A 131 × 102 mm display with a glass touch panel on its front is held from behind by a flat steel bracket, 128 × 94 mm on the same centre, and this part fills the 0.7 mm between display and bracket along one side; each instrument needs two, so 6,000 a year. In front, a seal bears on the glass in strips 60 to 63 mm either side of the centre line, and the display's thickness varies a little from one to the next. A finger pressing near one edge of the screen puts up to 10 N on one side, indoors on a workshop bench.

Steel directly against the display would rattle behind a thin one and strain the glass of a thick one, so the gap gets something soft. I cut a strip of 1 mm foam with a rule die; in the 0.7 mm gap it is squeezed by 0.3 mm and keeps pressing when the display is slightly thinner.

The strip is 8 mm wide. Laid from 55 to 63 mm off the centre line, it stays on the bracket and lies behind the seal's strip, so the clamping force passes close to the edge of the glass and bends it little. At 84 mm long it ends 5 mm short of the bracket's flat at top and bottom. A 10 N press on one strip makes 10 / (8 × 84) = 0.015 N/mm²; whether the foam grade carries that without sinking noticeably is to be tested. The corners have a 1 mm radius.

The part in CadQuery (millimetres):

```python
"""Display pad."""

import cadquery as cq

GASKET_T = 1
DISPLAY_PAD = (8, 84, 1)

wide, high, r = DISPLAY_PAD

result = (
    cq.Workplane("XY")
    .box(wide, high, GASKET_T, centered=(True, True, False))
    .edges("|Z")
    .fillet(r)
)
```
